A mast 3.9 m tall stands on the shelf of a travelling robot carriage and carries a wire feeder and a small jib. It is a 90 × 90 mm aluminium profile with four cores, ±27 mm from its centre, that can be tapped M12 at the end; the shelf is a 12 mm steel plate, with an 80 mm wide beam welded under it on the mast's centreline. Design the piece that joins the two, for 150 masts a year, so that it holds about 2.1 kN m in either direction when the carriage runs into its buffers, and so that the mast can be lifted off with its equipment on.

The mast can be tapped in its end, so the foot is screwed to it from below and then to the shelf from above. A square of 6061 flat bar, 150 × 150 × 25 mm, is enough: it is sawn, counterbored and drilled.

Four M12 screws enter the mast's cores. Their heads lie in counterbores 13 mm deep in the underside, so the foot sits flat on the shelf.

Four more M12 screws at ±60 mm go into threads in the deck. There they pass outside the 80 mm beam, and a key still reaches them beside the mast. Tipping about the foot's edge, the far pair bears about 7.7 kN a screw. That bends the foot over the 33 mm between the two rows of screws, most where the counterbores weaken it: 2 × 7,700 × 33 / 11,800 mm³ = 43 N/mm². Undoing these four frees the mast as a unit.

The model, in build123d:

```python
"""Mast foot."""

import math
from typing import NamedTuple
from build123d import *

WAYS = {"+X": (1, 0, 0), "-X": (-1, 0, 0), "+Y": (0, 1, 0), "-Y": (0, -1, 0), "+Z": (0, 0, 1), "-Z": (0, 0, -1)}


class Level(NamedTuple):
    """A flat face: the way it looks and its coordinate. Points on it are (y, z), (x, z) or (x, y)."""

    way: str
    at: float

    @property
    def normal(self):
        return Vector(WAYS[self.way])

    @property
    def plane(self):
        return {"X": Plane.YZ.offset(self.at), "Y": Plane.XZ.offset(-self.at), "Z": Plane.XY.offset(self.at)}[self.way[1]]

    @property
    def back(self):
        return Level(("-" if self.way[0] == "+" else "+") + self.way[1], self.at)

    def raised(self, by):
        return Level(self.way, self.at + (by if self.way[0] == "+" else -by))

    def point(self, u=0, v=0):
        return self.plane.from_local_coords((u, v, 0))

    def spot(self, u=0, v=0, turn=0):
        """A place on the face: z stands out of it, and x is turned from u toward v."""
        across = self.point(*polar(1, turn)) - self.point()
        return Plane(self.point(u, v), x_dir=across, z_dir=self.normal).location

    def spots(self, points):
        return [self.spot(*point) for point in points]


class Holes(NamedTuple):
    """Like holes from one face. kind: drill, blind (an oil way), tap, ream, sink (flat floor), seat (a fit, with a lead-in) or groove (for an O-ring)."""

    kind: str
    level: Level
    points: list
    d: float
    depth: float
    rough: float = 0  # the diameter that is open before this cut
    fine: float = 0  # a fine thread's pitch

    @property
    def pitch(self):
        return self.fine or PITCH[self.d]


def polar(radius, angle, about=(0, 0)):
    return (about[0] + radius * math.cos(math.radians(angle)), about[1] + radius * math.sin(math.radians(angle)))


def grid(us, vs):
    return [(u, v) for u in us for v in vs]


def both(value, about=0):
    return (about - value, about + value)


def heading(start, end):
    return math.degrees(math.atan2(end[1] - start[1], end[0] - start[0]))


PITCH = {3: 0.5, 4: 0.7, 5: 0.8, 6: 1, 8: 1.25, 10: 1.5, 12: 1.75, 16: 2, 20: 2.5, 24: 3}
CLEAR = {3: 3.2, 4: 4.5, 5: 5.5, 6: 6.6, 8: 9, 10: 11, 12: 13.5, 16: 17.5, 20: 22, 24: 26}
SINK = {5: 9.5, 6: 11, 8: 15, 10: 18, 12: 20, 16: 26, 20: 34}
LEAD_IN = 0.8
MAST_FOOT, MAST_FOOT_BOLTS, MAST_CORES = (150, 25), grid(both(60), both(60)), grid(both(27), both(27))
ON_FACE = (Align.CENTER, Align.CENTER, Align.MIN)
GROUND = Level("+Z", 0)


def broken(profile):
    """A turned profile (r, z), in which a third number is that corner's chamfer."""
    points = []
    for before, corner, after in zip(profile[-1:] + profile[:-1], profile, profile[1:] + profile[:1]):
        points += [polar(corner[2], heading(corner, other), corner) for other in (before, after)] if len(corner) > 2 else [corner]
    return [(round(r, 6), round(z, 6)) for r, z in points]


def turned(profile, at=Location(), blend=0):
    """A profile (r, z) revolved about the z axis of a place; blend rounds its shallow corners."""
    plane, points = Plane(at), broken(profile)
    turns = [abs((heading(b, c) - heading(a, b) + 180) % 360 - 180) for a, b, c in zip(points[-1:] + points[:-1], points, points[1:] + points[:1])]
    shallow = [point for point, turn in zip(points, turns) if 2 < turn < 80 and point in profile]
    with BuildPart() as part:
        with BuildSketch(Plane(plane.origin, x_dir=plane.x_dir, z_dir=-plane.y_dir)) as sketch:
            Polygon(*points, align=None)
            if blend:
                fillet([v for v in sketch.vertices() if any(math.dist((v.X, v.Y), point) < 1e-4 for point in shallow)], blend)
        revolve(axis=Axis(plane.origin, plane.z_dir))
    return part.part


def cut(*sets):
    """Cuts holes into the piece being built. A thread's core hole runs three pitches deeper."""
    for holes in sets:
        r = holes.d / 2
        wall = [(r, 0), (r, -holes.depth)]
        if holes.kind == "tap":
            core = r - holes.pitch / 2
            wall += [(core, -holes.depth), (core, -holes.depth - 3 * holes.pitch)]
        if holes.kind == "seat":
            wall = [(r + LEAD_IN, 0), (r, -LEAD_IN), wall[1]]
        inner = holes.rough / 2 if holes.kind == "groove" else 0
        tip = 0.3 * holes.d if holes.kind == "blind" else 0
        with Locations(holes.level.spots(holes.points)):
            add(turned([(inner, 0), *wall, (inner, wall[-1][1] - tip)]), mode=Mode.SUBTRACT)


def through(level, points, thread, thick):
    return Holes("drill", level, points, CLEAR[thread], thick)


MAST_FOOT_CUTS = [through(GROUND.raised(MAST_FOOT[1]), MAST_FOOT_BOLTS, 12, MAST_FOOT[1]), through(GROUND.back, MAST_CORES, 12, MAST_FOOT[1]), Holes("sink", GROUND.back, MAST_CORES, SINK[12], 13)]

with BuildPart() as foot:
    Box(MAST_FOOT[0], MAST_FOOT[0], MAST_FOOT[1], align=ON_FACE)
    cut(*MAST_FOOT_CUTS)

result = foot.part
```
